- Shows the position of a balance's weighing lever: it lets a bar of light through to a split photodiode, and the lever is held where both halves see the same.
- Datum: an M3 screw's axis on the lever's flat seat. A 14 mm round counterweight is clamped on top by the same screw.
- The light's axis crosses the lever 28 mm further along and 2.5 mm below the seat. The lamp's face is 4.5 mm to one side of the centreline, the photodiode's 4.5 mm to the other; both cans are 4.7 mm across.
- The way there is a channel 8 mm wide, level with the seat. From 20.5 to 35 mm it deepens to 6.5 mm below the seat.
- Motion: ±0.33 mm up and down at the light.
- Lever and frame are aluminium; the null mustn't drift between 5 and 40 °C. A magnet sits close by.
- 3,000 a year.

Drift decides the material: aluminium 5052 expands like the lever and frame around it, and the magnet doesn't pull it. Sheet of 0.5 mm, laser-cut and bent once, keeps the lever's end light.

A pad 14 mm wide with a 3.2 mm hole lies under the counterweight. It tapers to a neck 3.25 mm wide that runs down the channel. At the end a tab 6 mm wide is bent down across the light, wider than the 4.7 mm cans, so that light passes only through the slit. The slit is 3 mm long and 0.6 mm high, centred 2.5 mm below the seat.

The tab hangs 2 mm off centre, toward the photodiode, where the slit's image is sharper. Its tip is 5.5 mm down, 1 mm above the channel's floor, so the 0.33 mm swing never touches. The inside bend radius is one thickness.

The part in build123d (millimetres):

```python
"""Vane. z = 0 is the lever's seat; x = y = 0 is on the centreline where the light crosses. The screw's axis is at y = -28, the photodiode toward -x."""

from math import radians, tan
from build123d import *

UP = (0, 0, 1)
CUT = Mode.SUBTRACT
COIL_Y = 34
TRAY_FLOOR = 33.5
COUNTER_BORE = 3.2
VANE_T = 0.5
VANE_X = -2
VANE_Y = 62
VANE_Z = 31


def outline(points):
    """A polygon in the open sketch; a third number rounds that corner."""
    with BuildLine() as line:
        FilletPolyline(*[p[:2] for p in points], radius=[p[2] if len(p) > 2 else 0 for p in points], close=True)
    return make_face(line.edges())


def block(x0, x1, y0, y1, z0, z1, mode=Mode.ADD):
    with Locations(((x0 + x1) / 2, (y0 + y1) / 2, (z0 + z1) / 2)):
        Box(abs(x1 - x0), abs(y1 - y0), abs(z1 - z0), mode=mode)


def layer(sketch, z0, z1, draft=0, mode=Mode.ADD):
    """A sketch drawn from z0 to z1, narrowing by the draft."""
    solid = extrude(sketch, abs(z1 - z0), dir=UP, taper=draft, mode=Mode.PRIVATE)
    add(Pos(0, 0, z0) * (solid if z1 > z0 else solid.mirror(Plane.XY)), mode=mode)


def polygon(points):
    with BuildSketch(mode=Mode.PRIVATE) as drawn:
        outline(points)
    return drawn.sketch


def posts(places, d, z0, z1, draft=0, mode=Mode.ADD):
    """Round bosses or holes, d across at z1 and widening toward z0."""
    for x, y, *_ in places:
        axis, length = Plane((x, y, z0), z_dir=(0, 0, z1 - z0)), abs(z1 - z0)
        add(Solid.make_cone(d / 2 + length * tan(radians(draft)), d / 2, length, axis) if draft else Solid.make_cylinder(d / 2, length, axis), mode=mode)


def bent(path, t, plane, start, end):
    """Sheet along a middle line with square bends."""
    with BuildSketch(plane.offset(start)) as section:
        with BuildLine():
            FilletPolyline(*path, radius=1.5 * t)
        trace(line_width=t)
    extrude(section.sketch, end - start, dir=plane.z_dir)


half, screw, slit = 7, COIL_Y - VANE_Y, VANE_Z - TRAY_FLOOR
with BuildPart() as vane:
    bent([(2.5, VANE_T / 2), (VANE_X, VANE_T / 2), (VANE_X, slit - 3)], VANE_T, Plane.XZ, -3, 3)
    neck = VANE_X + 1.5 * VANE_T + 0.5
    layer(polygon([(-half, screw - half, 2), (half, screw - half, 2), (half, screw + half, 2), (2.5, screw + 2 * half), (2.5, 0), (neck, 0), (neck, screw + 2 * half),
                   (-half, screw + half, 2)]), 0, VANE_T)
    block(VANE_X - 1, VANE_X + 1, -1.5, 1.5, slit - 0.3, slit + 0.3, CUT)
    posts([(0, screw)], COUNTER_BORE, 0, VANE_T, mode=CUT)

result = vane.part
```
